- A removable lid for the rinsing opening of a dirty-water tank. Staff should see foam and water level without opening it.
- Datum: centre of the opening.
- Opening 140 across, in a flat plastic tank top.
- Foam gasket under the lid: 144 inside, 190 outside.
- M5 threads in the tank top: four on a circle of 168, at 45° to the tank's sides. The screws are turned by hand.
- A float valve with a 44 mm tube and a 60 mm flange hangs in the middle and is bonded in.
- Suction in the tank: up to 12 kPa.
- Dirty water with detergent.
- Yearly need: 200.

Seeing into the tank decides the material: clear acrylic. A flat disc needs no mould, so it is cut from 8 mm sheet.

The diameter is 190, the same as the gasket, so the whole ring is pressed. Four 5.5 mm holes on the 168 circle leave 8 mm to the edge. A 44.3 mm centre hole takes the valve's tube with a thin glue gap, and the flange covers it.

Suction pulls the lid onto its seal with 0.012 × π/4 × 144² = 195 N, so the hand screws need only start the seal. As a plate on a 72 mm radius, the stress is about 1.24 × 0.012 × (72/8)² = 1.2 MPa. The centre hole roughly doubles that, which is still low for acrylic. The thickness also keeps the lid flat between its four screws.

CAD program (CadQuery, mm):

```python
"""Tank lid."""

import cadquery as cq

LID_D = 190
LID_T = 8
LID_SCREW_R = 84

bore = 44.3
t = LID_T

result = (
    cq.Workplane("XY")
    .circle(LID_D / 2)
    .circle(bore / 2)
    .extrude(t)
    .faces(">Z")
    .workplane(origin=(0, 0, t))
    .polarArray(LID_SCREW_R, 45, 360, 4)
    .hole(5.5)
)
```
